A steel bracket that anchors a finger's drive lies in a nylon (PA6) channel sewn to a glove. Design what shuts it in for good. No needle or screw can be used by then.

Take z = 0 at the top of the channel's rails, with the bracket's middle at x = 0. The rails run from y = ±3.9 to ±7.1 mm, each with a thread groove 1.4 mm wide at y = ±5.5 mm. The bracket's web lies flush between them. A 2.5 mm hole goes through the web (1.2 mm) and the channel floor (1.0 mm) at the centre. At x = ±9.2 mm the web starts to bend upward, on a 1.2 mm inner radius.

The drive pushes the bracket along x with up to 17.5 N, 10.4 mm above the web's middle, so it slides and tips. Five go into a glove, 150,000 a year.

Two things must be stopped: sliding and tipping. A plate over the web stops the tipping and a peg through it stops the sliding, so one moulded piece does both. It is PA6 like the channel, so it can be welded to the rails.

The plate is 18.6 × 14.3 mm and 1.2 mm thick. Its ends stop at x = ±9.3 mm, where the bend has barely begun to rise. The tipping moment of 182 N mm lifts the plate's end with about 182 / 18.5 = 10 N. It is welded on the narrow lands to either side of the thread grooves. A flat underside would touch each land over its full 0.9 mm, with no edge for the melt to start from, and would not weld reliably. So the plate has four ridges underneath for the ultrasonic horn to melt, each 0.5 mm high, 0.6 mm wide at its foot and 17 mm long. They run along the middles of the lands, at y = ±4.35 and ±6.65 mm, and as they melt the plate sinks onto the rails.

The peg is 2.4 mm across and takes 17.5 N on 4.5 mm², or 3.9 MPa in shear. It is 2.0 mm long, so it enters the floor but ends 0.2 mm short of the cloth, and its tip is chamfered to find the hole. The upper edges are rounded by 0.5 mm, and the sides have 3° of draft.

CAD program (CadQuery, mm):

```python
"""Root pad lid."""

import cadquery as cq

STRIP = 1.2
SPANS = {"Root": 22, "Long": 16, "Short": 12, "Tip": 14}  # between the middles of the bracket's upturned ends; the tip bracket has only one
PAD_WIDE = 14.5
PAD_SOLE = 1
LID = 1.2
LID_END_GAP = 1.7
PEG_D = 2.4
RIDGE_ROWS, RIDGE_WIDE, RIDGE_HIGH, RIDGE_END = (4.35, 6.65), 0.6, 0.5, 0.8  # off the middle, over the rails' lands; the last is from the plate's end
kind = "Root"

outline = cq.Sketch().rect(SPANS[kind] - 2 * LID_END_GAP, PAD_WIDE - 0.2).vertices().fillet(1.4).reset()
lid = cq.Workplane("XY").placeSketch(outline).extrude(LID, taper=3).faces(">Z").edges().fillet(0.5)

peg = cq.Workplane("XY").circle(PEG_D / 2).extrude(-(STRIP + PAD_SOLE - 0.2)).faces("<Z").edges().chamfer(0.3)
lid = lid.union(peg)

# weld ridges, which melt as the plate sinks onto the rails
for y in [side * row for side in (-1, 1) for row in RIDGE_ROWS]:
    ridge = (
        cq.Workplane("YZ")
        .polyline([(y - RIDGE_WIDE / 2, 0), (y, -RIDGE_HIGH), (y + RIDGE_WIDE / 2, 0)])
        .close()
        .extrude(SPANS[kind] / 2 - LID_END_GAP - RIDGE_END, both=True)
    )
    lid = lid.union(ridge)

result = lid
```
